This fitting leads air into the first bellows on the thumb and on the little finger of a rehabilitation glove.
- Datum: the clamp ring's middle, on the air axis; positive toward the wrist.
- Bellows: a TPU cuff, 10.8 mm bore, 0.6 mm wall, ending at +2. Over it goes a closed ring, 0.8 mm wide, 11.9 mm bore.
- Holder below, centred at +6.5: a seat 7.6 mm under the axis between stops 8.2 mm apart, with a notch at its middle, 3 mm long and 0.6 mm deep. Two sprung catches, 6.8 mm apart, grip 1.6 mm above the seat; below them the holder is 8.2 mm wide. The fitting snaps in by thumb.
- Air supply: a polycarbonate hose fitting with a plug of 5.85 mm, 5 mm long, and an 8 mm collar, joined for good.
- 120 kPa and -60 kPa; a moment of 0.29 N m across the finger.
- 40,000 a year.

The hose fitting is joined for good, so this part is polycarbonate too and the two are cemented. The bore is 6.0 mm at the mouth, 0.15 over the plug, and narrows with its draft.

The spigot is 11 mm across and stretches the 10.8 mm cuff. Its 11.4 mm barb stands 0.7 mm on the bellows' side of the ring, so the squeezed cuff can't slip off. The mould closes round it with a sleeve, because a parting line across the barb would leak. An 11.8 mm collar at +2.1 stops the cuff.

The T-shaped keel fits the holder: a flange 8 mm long and wide, 1.4 mm thick, with 0.1 mm of play at each side and end and 0.2 mm under the catches. Its lower edges are bevelled to spread them. The 2 x 8 mm web carries the moment at 290 / 21.3 = 14 MPa.

The gate is under the keel, away from the sealing faces, and its stub lies in the seat's notch. Three low ribs ring the 9.5 mm body.

CAD program (FreeCAD, mm):

```python
"""Inlet neck. Feeds the thumb or the little finger; the white fitting is cemented into it."""

import math
import FreeCAD as App
import Part
from FreeCAD import Vector

DRAFT = 1
BELLOWS_WALL = 0.6
CUFF_D = 12
CUFF_LENGTH = 2
LAND = 1.2
CUFF_BORE = CUFF_D - 2 * BELLOWS_WALL
SPIGOT_D, SPIGOT_BARB_D, SPIGOT_BARB, SPIGOT_END, NECK_BORE = 11, 11.4, 0.7, 2.7, 6  # it stretches the cuff, and its barb lies behind the ring
NECK_D = 9.5
NECK_RIB_D = 10.2
NECK_RIB_PITCH = 2.4
NECK_RIB_HALF = 0.6
COLLAR_D = 11.8
COLLAR_WIDTH = 0.8
COLLAR_AT = CUFF_LENGTH + 0.1
COLLAR_END = COLLAR_AT + COLLAR_WIDTH
INLET_NECK = 11.5
KEEL_LENGTH = 8
KEEL_WIDTH = 8
KEEL_FLANGE = 1.4
KEEL_WEB = 2
KEEL_DEPTH = 7.6
INLET_KEEL = 6.5


def tan(degrees):
    return math.tan(math.radians(degrees))


def turned(profile):
    """A round body about Z from its (radius, z) corners."""
    points = [Vector(r, 0, z) for r, z in profile]
    face = Part.Face(Part.makePolygon(points + points[:1]))
    return face.revolve(Vector(0, 0, 0), Vector(0, 0, 1), 360)


def post(x, y, start, end, diameter, taper=DRAFT / 2):
    """A drafted upright boss or core pin: it has its diameter at start and widens toward end (narrows, with a negative taper)."""
    length = abs(end - start)
    return Part.makeCone(diameter / 2, diameter / 2 + length * tan(taper), length, Vector(x, y, start), Vector(0, 0, end - start))


def neck_ribs(first, count):
    return [(d / 2, first + k * NECK_RIB_PITCH + side * NECK_RIB_HALF) for k in range(count) for side, d in ((-1, NECK_D), (0, NECK_RIB_D), (1, NECK_D))]


SPIGOT = [(0, -SPIGOT_END), (CUFF_BORE / 2 - 0.3, -SPIGOT_END), (SPIGOT_BARB_D / 2 - 0.01, -LAND), (SPIGOT_BARB_D / 2, -SPIGOT_BARB), (SPIGOT_D / 2, 0.1 - SPIGOT_BARB),
          (SPIGOT_D / 2, COLLAR_AT), (COLLAR_D / 2, COLLAR_AT), (COLLAR_D / 2, COLLAR_END - 0.3), (NECK_D / 2, COLLAR_END + 0.2)]


def keel(middle):
    """A web and a flange on the -x side of a fitting, about z = middle."""
    half, web, ledge, root = KEEL_WIDTH / 2, KEEL_WEB / 2, KEEL_FLANGE - KEEL_DEPTH, -NECK_BORE / 2 - 0.3
    side = [(-KEEL_DEPTH, half - 0.5), (0.5 - KEEL_DEPTH, half), (ledge, half), (ledge, web + 0.3), (ledge + 0.3, web), (root, web)]
    outline = side + [(x, -y) for x, y in side[::-1]]
    points = [Vector(x, y, middle - KEEL_LENGTH / 2) for x, y in outline]
    return Part.Face(Part.makePolygon(points + points[:1])).extrude(Vector(0, 0, KEEL_LENGTH))


def inlet_neck_bore():
    return post(0, 0, INLET_NECK, -SPIGOT_END, NECK_BORE, -DRAFT / 2)


neck = turned([*SPIGOT, *neck_ribs(INLET_NECK - 1 - 2 * NECK_RIB_PITCH, 3), (NECK_D / 2, INLET_NECK), (0, INLET_NECK)])
neck = neck.fuse(keel(INLET_KEEL)).removeSplitter()
neck = neck.cut(inlet_neck_bore()).removeSplitter()

result = neck
Part.show(result)
```
